The exhaust pipe of a small air-cooled engine bolts to the cylinder head through this part.

- Head face: an 11 mm port with two M5 threads, 14 mm above and below its centre. A flat copper gasket 0.5 mm thick, 40 mm high and 22 mm wide, lies between.
- Pipe: steel, 14 mm outside and 11 mm inside, square to the face and joined gas-tight.
- The screws have hexagon heads, 8 mm across flats, on the pipe's side of the flange. The muffler is already welded to the pipe and stands across both screws, 34.5 mm from the head face, so the tool comes in from beside the pipe.
- The muffler is stayed elsewhere too. Allow 30 N across the pipe, 60 mm from the face, in any direction.
- Exhaust heat, vibration and rain.
- One per engine, 50,000 a year.

The pipe is steel and the joint must be gas-tight when hot, so the flange is weldable S235, blanked from 3 mm plate and painted after welding.

Its outline follows the gasket, 40 × 22 mm, and tapers toward the screws, where less metal is needed. A 14.2 mm hole takes the pipe with 0.1 mm all round for the weld. The 5.3 mm screw holes leave 4.2 mm of metal to the pipe's hole and about 3 mm to the outer edge. Between pipe and screw head there is still about 2.4 mm. The muffler leaves only 31 mm behind the flange, too little for a socket and its drive, so the screws take a ring spanner. Its ring, about 13 mm across, passes the pipe with 0.5 mm, which leaves no room for a weld outside. The pipe therefore ends 1.5 mm short of the gasket's face and is welded there, inside the hole, with no bead standing proud of the face.

The worst direction for the side load is across the narrow width. There 30 N × 60 mm = 1.8 N m levers over the 11 mm half width and pulls each screw with 82 N, little beside the preload of an M5. The gasket supports the flange over its whole face, so tightening hardly bends it.

CAD program (FreeCAD, mm):

```python
"""Exhaust flange."""

import FreeCAD as App
import Part
from FreeCAD import Vector

FLANGE_BOLTS = [(0, -14), (0, 14)]
FLANGE_T = 3
PIPE_D = 14

FLANGE = [
    (-3.5, -20), (-11, -4), (-11, 4), (-3.5, 20),
    (3.5, 20), (11, 4), (11, -4), (3.5, -20),
]
thickness = FLANGE_T
bore = PIPE_D + 0.2


def vertical_edges(shape):
    return [e for e in shape.Edges if abs(e.tangentAt(e.FirstParameter).z) > 0.999]


outline = Part.makePolygon([Vector(x, y, 0) for x, y in FLANGE + FLANGE[:1]])
flange = Part.Face(outline).extrude(Vector(0, 0, thickness))

end_edges = [e for e in vertical_edges(flange) if abs(abs(e.CenterOfMass.y) - 20) < 1e-4]
flange = flange.makeFillet(3, end_edges)

side_edges = [e for e in vertical_edges(flange) if abs(abs(e.CenterOfMass.x) - 11) < 1e-4]
flange = flange.makeFillet(6, side_edges)

holes = [Part.makeCylinder(bore / 2, thickness + 2, Vector(0, 0, -1))]
for x, y in FLANGE_BOLTS:
    holes.append(Part.makeCylinder(5.3 / 2, thickness + 2, Vector(x, y, -1)))

result = flange.cut(holes)
Part.show(result)
```
